Design the forearm of a palletizing robot, 300 a year: it joins the elbow to the wrist's reducer, and drive shafts turn inside it. Measured from the elbow's face, a 200 mm bore 8 mm or more deep centres it, with sixteen M10 threads and a 10 mm dowel on a 260 mm circle. A shaft bearing, 85 mm outside, sits at 4 to 17 mm, held by a circlip. Against the circlip, in the same bore, an 85 x 8 mm lip seal keeps the elbow's grease out; it reaches from 7 mm behind the elbow's face to 1 mm ahead of it. The reducer's flange rests at 575 mm, with a 216 mm pilot reaching 22 mm back and sixteen M8 screws on 234 mm. To set the wrist's zero, a 6 mm gauge pin passes from behind through this end into the wrist, level with the axis and 117 mm to its left, looking forward. The reducer's grease must stay in, past a 60 mm shaft with an 85 x 10 mm lip seal. On top, 88 mm above the axis, a hose carriage needs M5 threads at 165 and 345 mm, and a hose clamp M6 at 420 and 460 mm. Besides the wrist itself, it carries 165 kg, 605 mm ahead of the reducer's seat, and warms to 70 °C. Each kilogram burdens the shoulder.

Mass burdens the shoulder, so the part is aluminium A356, sand-cast on one core and hardened to T6 before machining. At 300 a year a die would not pay.

A round tube suits bending from every side. It tapers from about 161 to 152 mm outside, with a wall of about 9 mm. Behind the root's flare, 1,054 mm from the load, 165 kg gives 1.7 kN m and 11 MPa. The wrist weighs less than that and hangs nearer, so with it the stress at rest stays below 22 MPa. Stiffness and sound casting set the wall, not strength.

The root flange is 290 mm across and 22 mm thick, with a turned pilot and seats for the screws' washers. The bearing's bore is 84.96 mm: 0.04 mm tight. By 70 °C the aluminium has outgrown the steel ring by as much, (21.5 - 12) x 10⁻⁶ x 50 x 85 = 0.04 mm, so the grip is then used up. The ring can bear that: its load doesn't turn with the shaft, and a shoulder and a circlip keep it in place.

A 14 mm bulkhead behind the reducer holds the lip seal and closes the grease room, which has a plug above and one below. The front end flares to the reducer's flange, 256 mm. Low cast pads on top carry the hose's fittings, so their threads don't pierce the tube.

The model, in build123d:

```python
"""Forearm. Its axis is x, forward, with z up; the elbow's face, from which the brief measures, is at x = 305. J4 is the wrist's axis that the reducer drives."""

import math
from collections import namedtuple
from functools import cache
from build123d import *

O = (0, 0)
STOCK = 4  # on faces of castings that are machined
WIDE_SLIP = 0.1
WARM = 0.0005
LEAD = 1  # lead-in chamfer
PITCH = {3: 0.5, 4: 0.7, 5: 0.8, 6: 1, 8: 1.25, 10: 1.5, 12: 1.75, 16: 2, 20: 2.5, 24: 3}
CLEAR = {3: 3.4, 4: 4.5, 5: 5.5, 6: 6.6, 8: 9, 10: 11, 12: 13.5, 16: 17.5, 20: 22, 24: 26}
SMALL_PLUG = (10, 1)
Clip = namedtuple("Clip", "thick root width rim end")  # root, width: of its groove; rim: its free edge; end: from the face that it holds to the end of the seat
CLIPS = {20: Clip(1.2, 19, 1.3, 24.2, 3), 40: Clip(1.75, 37.5, 1.85, 46.3, 6), 60: Clip(2, 57, 2.15, 68.6, 7), 70: Clip(2.5, 67, 2.65, 80.2, 7),  # DIN 471
         32: Clip(1.2, 33.7, 1.3, 27.3, 4), 37: Clip(1.5, 39, 1.6, 31.8, 5), 62: Clip(2, 65, 2.15, 55, 7), 85: Clip(3, 88.5, 3.15, 77, 12)}  # DIN 472
FACE_CORD, GLAND = 3, (2.3, 4)  # O-rings between faces: cord; depth and width of the groove
MASTER_PIN = (8, 6)


def polar(r, angle, centre=O):
    return centre[0] + r * math.cos(math.radians(angle)), centre[1] + r * math.sin(math.radians(angle))


def bolt_circle(d, count, start=0, centre=O):
    return [polar(d / 2, start + 360 * k / count, centre) for k in range(count)]


def grid(us, vs):
    return [(u, v) for u in us for v in vs]


def both(a):
    return -a, a


Reducer = namedtuple("Reducer", "d pilot back flange front circle count screw carrier out out_circle out_count out_screw bore")  # z = 0 at the seat of the flange
RV4 = Reducer(256, 216, 22, 30, 70, 234, 16, 8, 200, 82, 176, 12, 10, 48)
RECESS = 8  # length of the forearm's pilot in the elbow
SEAL = (60, 85, 10)
SLAB_X = (185, 305)
ROOT_R, ROOT_T, ROOT_PILOT, ROOT_CIRCLE = 145, 22, 200, 260
TUBE_R, FORE_WALL, J4_SEAT = 78, 9, 880
ROOT_DOWEL = (0, ROOT_CIRCLE / 2)
BULKHEAD, J4_PLUG_X = (828, 842), 850  # the wall that keeps the J4 reducer's grease in
J4_MASTER = (RV4.circle / 2, 0)  # the pin passes the reducer's flange by its pin hole
HOSE_GUIDE = 745
HOSE_PAD = 88
CLAMP_PITCH = 40
RETRACTOR_SCREWS = grid((470, 650), (0,))
B6912 = (60, 85, 13)
ROOT_BEARING_X = 309


def point(axis, level, u, v):
    """u, v: x and y for Z, x and z for Y, y and z for X."""
    return Vector(*{"X": (level, u, v), "Y": (u, level, v), "Z": (u, v, level)}[axis[-1]])


def along(way):
    return point(way, -1 if way[0] == "-" else 1, 0, 0)


def plane(way, level=0, at=O):
    return Plane(point(way, level, *at), x_dir=point(way, 0, 1, 0), z_dir=along(way))


def outline(axis, level, corners, radius=0):
    """A flat outline; a third number rounds that corner, radius rounds the others."""
    face = Face(Wire.make_polygon([point(axis, level, *c[:2]) for c in corners]))
    for c in corners:
        if r := c[2] if len(c) > 2 else radius:
            face = face.fillet_2d(r, [min(face.vertices(), key=lambda v: (Vector(v) - point(axis, level, *c[:2])).length)])
    return face


def box(u0, u1, v0, v1):
    return [(u0, v0), (u1, v0), (u1, v1), (u0, v1)]


def centred(size, at=O):
    return box(at[0] - size[0] / 2, at[0] + size[0] / 2, at[1] - size[1] / 2, at[1] + size[1] / 2)


def turned(axis, profile, at=O, mode=Mode.ADD):
    """Revolves a half section of (radius, level) or (radius, level, corner radius)."""
    section = outline("Y", 0, profile).moved(Location(plane(axis, 0, at)))
    revolve(section, Axis(point(axis, 0, *at), along(axis)), mode=mode)


def cylinder(way, d, a, b, at=O):
    return Solid.make_cylinder(d / 2, abs(b - a), plane(way[-1], min(a, b), at))


Seat = namedtuple("Seat", "note way at d floor top mouth island", defaults=(None, 0))  # a round face or recess; mouth: where its lead-in is
Pad = namedtuple("Pad", "note way corners floor top")  # a raised face, milled flat
Holes = namedtuple("Holes", "note way spots d top bottom kind fine", defaults=("drill", None))  # drill, blind, spot, ream, blind ream, tap, tap through; fine: a pitch that isn't coarse
Groove = namedtuple("Groove", "note way at d root a b")  # in a shaft or bore of diameter d
Gland = namedtuple("Gland", "note way at bore face")  # the groove of an O-ring in a face


def tap_drill(d, fine=None):
    return round(d - (fine or PITCH[d]) + 0.01, 1)


def warm_seat(bearing):
    """The bore in cast aluminium that grips an outer ring until about 70 °C."""
    return round(bearing[1] * (1 - WARM), 2)


def pitch(f):
    return f.fine or PITCH.get(f.d, 0)


def fine_tap(note, way, spots, thread, top, bottom, kind="tap through"):
    return Holes(note, way, spots, thread[0], top, bottom, kind, thread[1])


def clip_groove(d, face, side, way="+Z", at=O):
    """For the circlip that holds a face at that level; it lies on the higher side (1) or the lower (-1)."""
    return Groove(f"circlip groove {d}", way, at, d, CLIPS[d].root, face, face + side * CLIPS[d].width)


def annulus(way, diameters, a, b, at):
    return cylinder(way, max(diameters), a, b, at).cut(cylinder(way, min(diameters), a, b, at))


def cutters(f):
    out = -1 if f.way[0] == "-" else 1
    if isinstance(f, Pad):
        return [Solid.extrude(outline(f.way, f.floor, f.corners), along(f.way) * abs(f.top - f.floor))]
    if isinstance(f, Groove):
        return [annulus(f.way, (f.root, f.d + math.copysign(1, f.d - f.root)), f.a, f.b, f.at)]
    if isinstance(f, Gland):
        return [annulus(f.way, [f.bore + FACE_CORD + w for w in both(GLAND[1])], f.face - out * GLAND[0], f.face, f.at)]
    if isinstance(f, Seat):
        if f.island:
            return [annulus(f.way, (f.d, f.island), f.floor, f.top, f.at)]
        return [cylinder(f.way, f.d, f.floor, f.top, f.at)] + ([Solid.make_cone(f.d / 2 - LEAD, f.d / 2 + LEAD, 2 * LEAD, plane(f.way, f.mouth - out * 2 * LEAD, f.at))] if f.mouth is not None else [])
    holes = [cylinder(f.way, f.d, f.bottom, f.top, at) for at in f.spots]
    if f.kind == "tap":
        holes += [cylinder(f.way, tap_drill(f.d, f.fine), f.bottom - out * 2 * pitch(f), f.bottom, at) for at in f.spots]
    return holes


def machine(features):
    for f in features:
        add(cutters(f), mode=Mode.SUBTRACT, clean=False)


def case_screws(rv, at=O):
    return bolt_circle(rv.circle, rv.count, 180 / rv.count, at)


def master(axis, way, at, top, bottom, kind="blind ream"):
    return Holes(f"{axis} mastering hole", way, [at], MASTER_PIN[axis > "J3"], top, bottom, kind)


ROOT_X, ROOT_SEATS_FROM = SLAB_X[1], 238
ROOT_SCREWS = bolt_circle(ROOT_CIRCLE, 16, 11.25)
CLAMP_SCREWS = bolt_circle(CLAMP_PITCH, 2, 0, (HOSE_GUIDE, 0))
FOREARM_CUTS = [
    Seat("root end", "-X", O, ROOT_PILOT + 12, ROOT_X - RECESS, ROOT_X - RECESS - STOCK),
    Seat("root flange and pilot", "-X", O, 2 * ROOT_R + 6, ROOT_X, ROOT_X - RECESS, None, ROOT_PILOT - WIDE_SLIP),
    Seat("outer shaft bearing seat", "-X", O, warm_seat(B6912), ROOT_BEARING_X + B6912[2], ROOT_X - RECESS, ROOT_X - RECESS),
    clip_groove(B6912[1], ROOT_BEARING_X, -1, "-X"),
    Seat("back of the root flange", "+X", O, 2 * ROOT_R + 6, ROOT_X + ROOT_T, ROOT_X + ROOT_T + 6, None, ROOT_SEATS_FROM),
    Holes("root screws", "-X", ROOT_SCREWS, CLEAR[10], ROOT_X, ROOT_X + ROOT_T),
    Seat("J4 flange seat", "+X", O, RV4.d + 10, J4_SEAT, J4_SEAT + STOCK),
    Seat("J4 pilot", "+X", O, RV4.pilot, J4_SEAT - RV4.back - 2, J4_SEAT, J4_SEAT),
    Seat("lip seal seat", "+X", O, SEAL[1], BULKHEAD[1] - SEAL[2], BULKHEAD[1], BULKHEAD[1]),
    Holes("J4 reducer screws", "+X", case_screws(RV4), RV4.screw, J4_SEAT, J4_SEAT - 23, "tap"),
    Holes("root dowel", "-X", [ROOT_DOWEL], 10, ROOT_X, ROOT_X + ROOT_T, "ream"),
    *[f for way, s in (("+Z", 1), ("-Z", -1)) for f in (fine_tap("J4 grease plug", way, [(J4_PLUG_X, 0)], SMALL_PLUG, s * RV4.d / 2, s * (RV4.d / 2 - 14), "tap"),
                                                        Holes("grease way", way, [(J4_PLUG_X, 0)], 6, s * (RV4.d / 2 - 14), s * 96))],
    master("J4", "+X", J4_MASTER, J4_SEAT, BULKHEAD[0], "ream"),
    Holes("retractor screws", "+Z", RETRACTOR_SCREWS, 5, HOSE_PAD, HOSE_PAD - 11, "tap"),
    Holes("hose clamp screws", "+Z", CLAMP_SCREWS, 6, HOSE_PAD, HOSE_PAD - 12, "tap")]


@cache
def forearm_casting():
    a, b, r, hole = ROOT_X, J4_SEAT, TUBE_R - FORE_WALL, SEAL[1] / 2 - STOCK
    with BuildPart() as forearm:
        turned("X", [(38, a - RECESS - STOCK), (ROOT_PILOT / 2 + 3, a - RECESS - STOCK), (ROOT_PILOT / 2 + 3, a - STOCK), (ROOT_R, a - STOCK), (ROOT_R, a + ROOT_T + 2, 2), (117, a + ROOT_T + 4, 5),
                     (TUBE_R + 3, 400, 130), (TUBE_R - 2, 808, 45), (RV4.d / 2, 838, 10), (RV4.d / 2, b + STOCK), (RV4.pilot / 2 - STOCK, b + STOCK), (RV4.pilot / 2 - STOCK, BULKHEAD[1] + 3, 6),
                     (60, BULKHEAD[1]), (hole, BULKHEAD[1]), (hole, BULKHEAD[0]), (r - 2, BULKHEAD[0] - 4, 12), (r + 3, 398, 130), (104, a + 22, 10), (92, a + 4, 6), (58, a + 4, 5), (52, a + 23, 3), (38, a + 23)])
        for long, at in ((64, (HOSE_GUIDE, 0)), *((26, at) for at in RETRACTOR_SCREWS)):
            extrude(outline("Z", TUBE_R - 5, centred((long, 26), at), 8), amount=HOSE_PAD - TUBE_R + 5, dir=(0, 0, 1), taper=3)
    return forearm.part


with BuildPart() as forearm:
    add(forearm_casting())
    machine(FOREARM_CUTS)

result = forearm.part
```
